The back of a welding robot's wrist is open, so that a servo can stand in it. Please close it with something that comes off easily for service.

All sizes are from the wrist's bend axis. The housing is 66 mm wide along that axis and has a half-round crown of 35.6 mm radius, with a 43 mm square opening in the middle. Below the crown, its front and rear are flat, 37 mm either side of the axis, from 3 to 22 mm down. Each flat has one M3 thread, 17 mm down and in the middle of the width. Two strips of sponge tape, 2 mm thick, are stuck round the crown on either side of the opening. The servo's round end, 37 mm across with a rounded edge, comes 31 mm above the axis.

The wrist swings between two cheeks that are 70 mm apart. Weld spatter lands on it; there's no other load. One per robot, 300 robots a year.

Spatter rules out a plastic lid, and a casting would be heavy for a piece that carries nothing. A strip of 1.2 mm DC01, rolled to a half round, covers the opening with one bend.

The inside radius is 37 mm, so the strip runs straight down onto the housing's flats. Over the crown this leaves a 1.4 mm gap, which squeezes the 2 mm tape by 30% and seals both sides of the opening. The servo's end stays 6 mm below the sheet in the middle and about 1.5 mm from it at its edge.

It is 65 mm wide: just inside the housing's edges, and 2.5 mm from each cheek as the wrist swings. The full width goes on 13 mm down each flat. From there a 16 mm wide tab reaches 22 mm down, with a 3.4 mm hole for the M3 screw. Two screws free the whole cap.

The blank is laser cut with its holes, about 162 mm long, and then rolled.

The part in CadQuery (millimetres):

```python
"""Wrist cap, drawn on its side: the first tab's end is at x = 0, its outer face on z = 0.
The wrist's bend axis runs along Y at x = 22, z = 38.2, and the crown looks to +X."""

import cadquery as cq

CLEAR = {3: 3.4, 4: 4.5, 5: 5.5, 6: 6.6, 8: 9, 10: 11, 12: 13.5, 16: 18}
WRIST_W = 66
WRIST_R = 37
CAP_T, CAP_SKIRT, CAP_TAB, CAP_SCREW_Z = 1.2, 13, 22, -17

tab_long = CAP_TAB - CAP_SKIRT
outer_r = WRIST_R + CAP_T
height = 2 * outer_r

# Crown and skirts, as one U-shaped strip
piece = (
    cq.Workplane("XZ")
    .moveTo(tab_long, 0)
    .lineTo(CAP_TAB, 0)
    .threePointArc((CAP_TAB + outer_r, outer_r), (CAP_TAB, height))
    .lineTo(tab_long, height)
    .lineTo(tab_long, height - CAP_T)
    .lineTo(CAP_TAB, height - CAP_T)
    .threePointArc((CAP_TAB + WRIST_R, outer_r), (CAP_TAB, CAP_T))
    .lineTo(tab_long, CAP_T)
    .close()
    .extrude((WRIST_W - 1) / 2, both=True)
)

# Screw tabs
tab = cq.Workplane("XY").box(tab_long, 16, CAP_T, centered=(False, True, False))
piece = piece.union(tab).union(tab.translate((0, 0, height - CAP_T)))

# One screw hole through both tabs
result = (
    piece.faces("<Z")
    .workplane(origin=(CAP_TAB + CAP_SCREW_Z, 0, 0))
    .hole(CLEAR[3])
)
```
